The lower bearing of an arm's first hinge needs a carrier under the end of a welded box link. From the pin's axis, the link's underside begins 33 mm back at its two front corners, 60 mm apart, and between them it is hollowed to a 43 mm radius round the pin; it is 105 mm wide at 55 mm and widens slowly toward the root. The bearing is a 32006 tapered roller, 55 mm outside and 17 mm wide, entered from below, and it loads the carrier with 7.6 kN sideways. Its inner ring's spacer is 40 mm in diameter. A 75 mm brake hangs underneath on four M4 screws on a 66 mm circle; it is centred by two 4 mm dowels on the same circle and holds 40 N·m. An 8 mm stop dowel, 34 mm from the axis toward the link, must reach 8 mm up into the turning block above. Indoor use; production is 60 a year.

A flat plate can hold bearing, brake and stop together, so I take 19.05 mm S355, plasma cut and welded under the link. The bearing seat is bored afterwards, in line with the upper fork, because welding would shift a finished bore.

The seat is 54.96 mm, a light press, and 17 mm deep. A 2 mm lip with a 48 mm opening supports the cup and clears the 40 mm spacer.

The head has a 40 mm radius. At its weakest section, beside the bearing and through the brake's dowel holes, about 430 mm² carries the 7.6 kN, which is 18 MPa. The plate then widens to 98 mm and runs back to 119 mm, leaving at least 3.5 mm of the link's underside on each side for a weld.

The stop dowel is pressed through the full thickness. The four M4 threads are 10 mm deep.

The model, in CadQuery:

```python
"""Lower nose fork."""

import math
import cadquery as cq

T_PLATE = 19.05
PITCH = {4: 0.7}
CORE = {4: 3.3}
DRILL_POINT = 140
LEAD_IN = 0.5
CUP_PRESS = 0.04

FORK_R, FORK_BLEND, FORK_LIP = 40, 15, 48
WIDE_FORK = [(22, -22), (56, -49), (119, -49), (119, 49), (56, 49), (22, 22)]
PIVOT_BEARING = (30, 55, 17, 13)  # 32006: bore, outside, width, cup
STOP_R = 34
STOP_D = 8
RING_DOWEL = (4, 12)  # they centre the brake on the bearing's seat


def turned(profile):
    """The solid of a half section [(radius, z)], revolved about z."""
    return cq.Workplane("XZ").polyline(profile).close().revolve(360, (0, 0, 0), (0, 1, 0))


def drill_tool(d, depth, core, end):
    """What one blind hole takes away, along z."""
    r = core / 2
    tip = end + r / math.tan(math.radians(DRILL_POINT / 2))
    return turned([(0, -0.01), (d / 2, -0.01), (d / 2, depth), (r, depth), (r, end), (0, tip)]).val()


PIVOT_CUP_SEAT = PIVOT_BEARING[1] - CUP_PRESS
width = PIVOT_BEARING[2]

plate = (
    cq.Workplane("XY")
    .circle(FORK_R)
    .extrude(T_PLATE)
    .union(cq.Workplane("XY").polyline(WIDE_FORK).close().extrude(T_PLATE))
)
plate = (
    plate.edges("|Z")
    .filter(lambda e: abs(math.hypot(e.Center().x, e.Center().y) - FORK_R) < 0.01 and e.Center().x > 0)
    .fillet(FORK_BLEND)
)
plate = plate.edges("|Z").edges(">X").fillet(6)

# Bearing seat with a lead-in at its lower mouth, under the lip
r = PIVOT_CUP_SEAT / 2
plate = plate.cut(cq.Workplane("XY").circle(FORK_LIP / 2).extrude(T_PLATE))
plate = plate.cut(turned([(0, 0), (r + LEAD_IN, 0), (r, LEAD_IN), (r, width), (0, width)]))

# Tapped holes for the brake bolts
brake_tap = drill_tool(4, 10, CORE[4], 10 + 3 * PITCH[4])
plate = plate.cut(
    cq.Workplane("XY").polarArray(33, 45, 360, 4).eachpoint(lambda loc: brake_tap.moved(loc))
)

# Holes for pressed dowels, made with an undersize reamer
stop_hole = cq.Workplane("XY").center(STOP_R, 0).circle((STOP_D - 0.02) / 2).extrude(T_PLATE)
plate = plate.cut(stop_hole)

dowel_depth = RING_DOWEL[1] / 2
ring_ream = drill_tool(RING_DOWEL[0] - 0.02, dowel_depth, RING_DOWEL[0] - 0.2, dowel_depth + 2)
plate = plate.cut(
    cq.Workplane("XY").pushPoints([(0, 33), (0, -33)]).eachpoint(lambda loc: ring_ream.moved(loc))
)

result = plate
```
